Each sensor board on our robot arm needs a leaning radar at both ends. Design the bracket that holds one.

Take the line through the two M3 screws at the board's end as datum, with the board's underside as z = 0 and x pointing away from the board. The screws are 42 mm apart. The board is 1.6 mm thick and ends at x = 4 mm. The bracket goes between the board and its posts, which leave a 5 mm gap.

The radar is 20 × 20 × 3.5 mm and weighs 3 g. It must face 60° away from the board's upward normal, toward +x. Its 1.6 mm lead leaves the back near the upper edge.

A cover lies 5 mm below the board; its edge is rounded with a 6 mm radius and ends at x = 11.5 mm. Beyond that you may go 15 mm down and out to x = 20 mm. Arms need 1,200 of these a year.

The board's own screws can hold the bracket, so its base is a bar 50 × 8 mm and 5 mm thick that fills the gap, with two 3.4 mm holes. A 20 mm wide web carries the leaning plate.

The plate stands at the required 60°. I put the middle of the radar's back at x = 11, z = −3 mm. The radar's upper back edge then lies at x = 6 mm, 2 mm clear of the board, and the plate's foot ends about 13 mm down, within the room. The plate's back passes the cover's rounded edge with about 0.35 mm to spare.

The plate is 20 mm wide but only 16 mm along the slope. The 4 mm left free at the top let the lead out behind the radar, which is glued on. At 3 g, a 2.4 mm plate is ample. Sintered PA12 gives the slanted shape in one piece without a tool.

The part in build123d (millimetres):

```python
"""Radar seat. Clamped under the end of a sensor board: z = 0 is the board's underside, x points away from the board."""

from build123d import *

CLEARANCE = {3: 3.4, 4: 4.5, 5: 5.5, 6: 6.6, 8: 9}
SENSOR_PITCH = (68, 42)
RADAR = (20, 3.5)
RADAR_TILT = 60
RADAR_AT = (11, -3)
RADAR_SEAT_T = 5


def radar_place():
    """The back of a leaning radar, on its seat."""
    return Pos(RADAR_AT[0], 0, RADAR_AT[1]) * Rot(0, RADAR_TILT, 0)


with BuildPart() as bar:
    with BuildSketch():
        SlotCenterToCenter(SENSOR_PITCH[1], 8, rotation=90)
        with Locations((RADAR_AT[0] / 2 - 1, 0)):
            Rectangle(RADAR_AT[0] - 2, RADAR[0])
    extrude(amount=-RADAR_SEAT_T)
    with Locations(radar_place() * Pos(2, 0)):  # the upper edge stays free for the lead
        Box(RADAR[0] - 4, RADAR[0], 2.4, align=(Align.CENTER, Align.CENTER, Align.MAX))
    with GridLocations(0, SENSOR_PITCH[1], 1, 2):
        Hole(CLEARANCE[3] / 2)

result = bar.part
```
